Wires for the robot's wrist pass through the middle of a shaft that spins at up to 2,250 rpm. They need a guard between them and the shaft, one that turns with the forearm.

Distances run backward from the floor of the forearm's socket. The socket is 22.4 mm in bore and 27 mm deep. The spinning shaft lies from 80 to 319 mm, with a 28 mm bore. The rear end is carried in a plastic bush of 22.5 mm bore, with its mouth at 312 mm and its floor at 322 mm. The guard turns in the bush by 180° each way. It carries its own weight and that of a 9 mm bundle. Plugs that fit an 18 mm hole must pass. Make it for 400 arms a year.

Both ends are round sockets of nearly the same size, so a plain length of drawn tube does the job and only has to be sawn and deburred. The stock size of 22.225 mm, seven-eighths of an inch, fits both: 0.175 mm of room in the forearm's socket, enough for a film of adhesive, and 0.275 mm of running play in the bush.

A 1.5 mm wall leaves a bore of 19.2 mm for the plugs. Outside, the tube stays 2.9 mm clear of the spinning shaft all round.

It is 321 mm long. From the socket's floor that ends 1 mm short of the bush's floor, so the tube cannot jam between the two. Aluminium 6061-T6 keeps it at about 85 g, a load that a plastic bush carries easily.

CAD program (FreeCAD, mm):

```python
"""Guard tube."""

import FreeCAD as App
import Part
from FreeCAD import Vector

GUARD_TUBE = 22.225
GUARD_WALL = 1.5
GUARD_LENGTH = 321


def rod(d, start, end):
    return Part.makeCylinder(d / 2, end - start, Vector(0, 0, start))


tube = rod(GUARD_TUBE, 0, GUARD_LENGTH)
bore = rod(GUARD_TUBE - 2 * GUARD_WALL, 0, GUARD_LENGTH)

result = tube.cut(bore)
Part.show(result)
```
